- Holds the two sockets where a robot's supply cables plug in, inside its closed, dry base.
- Datum: the line through two M6 threads, 90 mm apart, in a flat iron ceiling. Heights are measured from that ceiling.
- The sockets' front plane stands upright, 80 mm ahead of the datum, and the plugs arrive square to it.
- Power socket: centre 78 mm high, body 85.3 x 34.3 mm, flange 113 x 43 mm, four M4 at ±51.5 and ±16 mm. It reaches 20 mm back, with its wires behind.
- Signal socket: centre 24 mm high, body 41.3 x 10.7 mm, two M3 at ±23.5 mm.
- An M5 earth screw is needed beside the signal socket.
- Plugging pushes with up to 150 N on the power socket.
- Nobody can hold nuts behind the sockets.
- 300 a year.

One angle of S235 sheet does the job: a foot under the ceiling and a panel 80 mm ahead of the screws. That leaves 80 - 20 = 60 mm between the power socket's back and the line of the screws for its wires.

With no nuts allowed, every socket screw and the earth screw needs a thread in the sheet. At 5 mm thick it gives an M5 six turns and an M4 seven. The same thickness takes the plugging: 150 N x 78 mm = 11.7 N m on a bend 140 mm wide, about 20 MPa.

The width of 140 mm leaves 13.5 mm beside the large flange. The bend has an inner radius of one thickness and ends 10 mm up, clear of the signal socket's window. Laser cutting makes both windows, and a jig places the threads. Zinc plating, unlike paint, lets the earth screw make contact.

CAD program (CadQuery, mm):

```python
"""Connector bracket, drawn upside down: z = 0 is the ceiling, and z points down from it. The origin lies midway between the two M6 threads."""

import cadquery as cq

CLEARANCE = {3: 3.4, 4: 4.5, 5: 5.5, 6: 6.6, 8: 9, 10: 11, 12: 13.5}


def grid(xs, ys):
    return [(x, y) for x in xs for y in ys]


PANEL_THICK = 5
PANEL_SCREWS = (6, [(0, -45), (0, 45)])

PANEL_REACH = 80
PANEL_WIDE = 140
PANEL_HIGH = 122
# Sockets: place on the panel, window, screws (diameter, points)
POWER_SOCKET = ((0, 78), (86, 35), (4, grid((-51.5, 51.5), (-16, 16))))  # heavy-duty bulkhead housing, size 16B
SIGNAL_SOCKET = ((0, 24), (42, 11.4), (3, [(-23.5, 0), (23.5, 0)]))  # D-sub 25, shell size 3
EARTH_SCREW = (5, [(-50, 30)])


def angle_bracket(reach, wide, high, thick):
    """Bent round an inner radius of one thickness."""
    return (
        cq.Workplane("XZ")
        .moveTo(-10, 0)
        .lineTo(reach - 2 * thick, 0)
        .tangentArcPoint((reach, 2 * thick), relative=False)
        .lineTo(reach, high)
        .lineTo(reach - thick, high)
        .lineTo(reach - thick, 2 * thick)
        .tangentArcPoint((reach - 2 * thick, thick), relative=False)
        .lineTo(-10, thick)
        .close()
        .extrude(wide / 2, both=True)
    )


def on_panel(at=(0, 0)):
    return cq.Workplane("YZ", origin=(PANEL_REACH, *at))


def tap(screws, at=(0, 0)):
    """Tapped holes through the panel."""
    d, points = screws
    return on_panel(at).pushPoints(points).circle(d / 2).extrude(-PANEL_THICK)


def clear(screws):
    """Clearance holes above a joint face."""
    d, points = screws
    return cq.Workplane("XY").pushPoints(points).circle(CLEARANCE[d] / 2).extrude(PANEL_THICK)


def make_connector_bracket():
    bracket = angle_bracket(PANEL_REACH, PANEL_WIDE, PANEL_HIGH, PANEL_THICK).cut(clear(PANEL_SCREWS))
    for at, window, screws in (POWER_SOCKET, SIGNAL_SOCKET):
        opening = on_panel(at).rect(*window).extrude(-PANEL_THICK).edges("|X").fillet(2)
        bracket = bracket.cut(opening).cut(tap(screws, at))
    return bracket.cut(tap(EARTH_SCREW))


result = make_connector_bracket()
```
